- Frame inside a camera's tilting head, slid in from the front. It carries tilt motor, heat spreader and main board.
- Datum: lens axis; x sideways, y up, z forward from the tilt axis, which lies at y -5.5.
- Head shell: screw bosses 4.4 across at (0, 21.3), (0, -21.3) and (15, 15), faces at z -19; 2 mm screws driven from the front.
- Motor: can 24 mm across, 19 deep towards +x. Ears 0.8 thick, 6 wide and 37 over their round ends, rear faces at x -14.7, hole centres at (y, z) -15.4, -13.8 and 11.4, 1.7; 2.6 mm screws from -x. The shaft must meet a fixed fork on the tilt axis.
- Spreader: rear face at z 8.4; holes of 2.1 at (0, -12) and (-14, 12). A 20 mm wide fin runs back at x 6.3 to 7.1; a 13 mm wing runs back 25 mm out at 150 degrees.
- Main board: rear face at z 11.4, screws at (±13.5, ±20).
- Motor torque 0.029 N m; warm electronics beside it.

Everything here is placed from one piece, so shaft, board and lens keep their relation. I injection mould it in PC-ABS, which stands the warmth beside the electronics better than plain ABS.

- A plate 38 x 50.6 x 1.6 mm lies behind the spreader, with openings for fin and wing. The larger one also lets air through.
- Three hollow towers reach 25.8 mm back to the shell's bosses. The screws sit in their feet, so a driver goes in from the front and short 6 mm screws suffice. Rims on the feet centre them.
- Two brackets carry the motor's ears. Ribs hold each ear with 0.06 mm of play, since the shaft must line up with the fork; screws in clearance holes would not place it. One slide forms the brackets.
- Four posts, 3 mm high, hold the board off the spreader.
- Two 1.9 mm pins place the spreader.

CAD program (build123d, mm):

```python
"""Chassis. Carries the tilt motor behind and the main board in front."""

import math
from build123d import *

WALL = 1.6
DRAFT, RIB_DRAFT = 0.7, 0.55  # degrees, on bosses and pockets; on ribs
PILOT = 1.6
CLEAR = 2.3
BOSS_D = 4.4
TOWER_D, TOWER_BORE, TOWER_FOOT = 6.8, 4.3, 1.4  # hollow posts with a screw in their foot
EAR_PILOT, EAR_BOSS_D = 2.1, 5.4  # for the motors' 2.6 mm screws
FIT = 0.1
CLOSE = 0.06
LENS_UP = 5.5  # the head's own axis above the tilt axis
RIB_T = 1.2
CAN_OFFSET = 7
EAR_PITCH = 31
EAR_W = 6
EAR_T = 0.8
EAR_LIP = 1.6  # the ribs that locate the ears stand so far past their seat
CHASSIS_SCREWS, CHASSIS_BOSS_Z = [(0, 21.3), (0, -21.3), (15, 15)], -19
CHASSIS_SIZE, CHASSIS_Z = (38, 50.6, 12), 6.8  # width, height, corner; rear face
TILT_MOTOR_X, TILT_MOTOR_LEAN, BRACKET_X = -15.5, 30, -7.5
MAIN_Z = 11.4
MAIN_SCREWS = [(x, y) for x in (-13.5, 13.5) for y in (-20, 20)]
SPREADER_PINS, SPREADER_HOLE = [(0, -12), (-14, 12)], 2.1
WING = (150, 24.6, 13, 95, 21)
UP = (Align.CENTER, Align.CENTER, Align.MIN)
PIVOT_AT = (-LENS_UP, 0)  # the tilt axis in the head's y and z
TILT_MOTOR = Plane((TILT_MOTOR_X, *PIVOT_AT), x_dir=(0, -math.cos(math.radians(TILT_MOTOR_LEAN)), -math.sin(math.radians(TILT_MOTOR_LEAN))), z_dir=(-1, 0, 0))
TILT_EARS = [tuple(TILT_MOTOR.from_local_coords((side * EAR_PITCH / 2, -CAN_OFFSET)))[1:] for side in (1, -1)]


def lean(length, angle=DRAFT):
    return length * math.tan(math.radians(angle))


def posts(spots, d, root, tip, mode=Mode.ADD):
    """Round posts or pockets along z with draft, d across at the tip."""
    radii = (d / 2 + lean(abs(tip - root)), d / 2)
    with Locations(*[(x, y, min(root, tip)) for x, y in spots]):
        Cone(*(radii if tip > root else radii[::-1]), abs(tip - root), align=UP, mode=mode)


def pins(spots, d, z0, z1, mode=Mode.SUBTRACT):
    """Straight holes or pins along z."""
    with Locations(*[(x, y, min(z0, z1)) for x, y in spots]):
        Cylinder(d / 2, abs(z1 - z0), align=UP, mode=mode)


def towers(spots, mouth, root, tip):
    """Hollow posts, open at the mouth, with a screw hole in the foot at the tip."""
    way = math.copysign(1, tip - root)
    posts(spots, TOWER_D, root, tip)
    posts(spots, TOWER_BORE, mouth, tip - way * TOWER_FOOT, Mode.SUBTRACT)
    pins(spots, CLEAR, mouth, tip)


def cups(spots, z, way):
    """Rims on the towers' feet that centre them on their bosses, with a lead-in."""
    for x, y in spots:
        with Locations(Location((x, y, z), (0 if way > 0 else 180, 0, 0))):
            Cylinder(TOWER_D / 2, 0.8, align=UP)
            Cone(BOSS_D / 2 + 0.1, BOSS_D / 2 + 0.25, 0.8, align=UP, mode=Mode.SUBTRACT)


def outline(points, plane=Plane.XY):
    """A closed polygon on a plane, facing as the plane does."""
    area = sum(a[0] * b[1] - a[1] * b[0] for a, b in zip(points, points[1:] + points[:1]))
    with BuildSketch(plane) as sketch:
        Polygon(*(points if area > 0 else points[::-1]), align=None)
    return sketch.sketch


def ear_ribs(length):
    """Three ribs on each of a motor's bosses, which take its ear between them, with a lead-in. The seat is z = 0, the bosses lie below."""
    with BuildPart() as ribs:
        with BuildSketch(Plane.XY.offset(EAR_LIP)):
            with PolarLocations(EAR_PITCH / 2, 2):
                Rectangle(RIB_T, EAR_W + 2 * RIB_T)
                Rectangle(EAR_W / 2 + RIB_T, RIB_T, align=(Align.MIN, Align.CENTER))
        extrude(amount=-EAR_LIP - length, taper=-RIB_DRAFT)
        with BuildSketch() as seat:
            SlotOverall(EAR_PITCH + EAR_W + CLOSE, EAR_W + CLOSE)
        extrude(amount=EAR_T, mode=Mode.SUBTRACT)
        extrude(Pos(0, 0, EAR_T) * seat.sketch, EAR_LIP, taper=-20, mode=Mode.SUBTRACT)
    return ribs.part


def bracket_side():
    """The room beside the chassis in which the motor's brackets stand; both its faces have draft."""
    with BuildPart() as side:
        plan = [(BRACKET_X, CHASSIS_Z), (BRACKET_X - 50, CHASSIS_Z + lean(50)), (BRACKET_X - 50, CHASSIS_Z - 30), (BRACKET_X - lean(30), CHASSIS_Z - 30)]
        extrude(outline(plan, Plane.XZ), CHASSIS_SIZE[1] / 2 + 2, both=True)
    return side.part


front, ear_x = CHASSIS_Z + WALL, TILT_MOTOR_X + EAR_T
with BuildPart() as chassis:
    with BuildSketch(Plane.XY.offset(CHASSIS_Z)):
        RectangleRounded(*CHASSIS_SIZE)
        with Locations((11.6, -1)):
            RectangleRounded(12.4, 23, 1, mode=Mode.SUBTRACT)  # passes the spreader's fin, and air
        with PolarLocations(WING[1] - 1.6, 1, WING[0]):
            Rectangle(TOWER_D, WING[2] + 1, align=(Align.MIN, Align.CENTER), mode=Mode.SUBTRACT)  # passes its wing
    extrude(amount=WALL)
    add(bracket_side(), mode=Mode.SUBTRACT)
    with BuildPart():
        with BuildSketch(Plane.YZ.offset(BRACKET_X + 0.5)):
            for y, z in TILT_EARS:
                with Locations((y, z)):
                    Circle(EAR_BOSS_D / 2 + 0.1)
                with Locations((y + math.copysign(0.6, y), z)):
                    Rectangle(2.1, front - z, align=(Align.CENTER, Align.MIN))
        extrude(amount=ear_x - BRACKET_X - 0.5, taper=DRAFT)
        add(TILT_MOTOR.location * Pos(0, -CAN_OFFSET, -EAR_T) * ear_ribs(BRACKET_X + 0.5 - ear_x))
        with Locations(*[Location((ear_x, y, z), (0, 90, 0)) for y, z in TILT_EARS]):
            Cylinder(EAR_PILOT / 2, 10, align=UP, mode=Mode.SUBTRACT)
        add(bracket_side(), mode=Mode.INTERSECT)
    towers(CHASSIS_SCREWS, front, CHASSIS_Z, CHASSIS_BOSS_Z)
    cups(CHASSIS_SCREWS, CHASSIS_BOSS_Z, -1)
    posts(MAIN_SCREWS, BOSS_D, front, MAIN_Z)
    pins(MAIN_SCREWS, PILOT, CHASSIS_Z, MAIN_Z)
    pins(SPREADER_PINS, SPREADER_HOLE - 2 * FIT, front, front + 1.4, Mode.ADD)

result = chassis.part
```
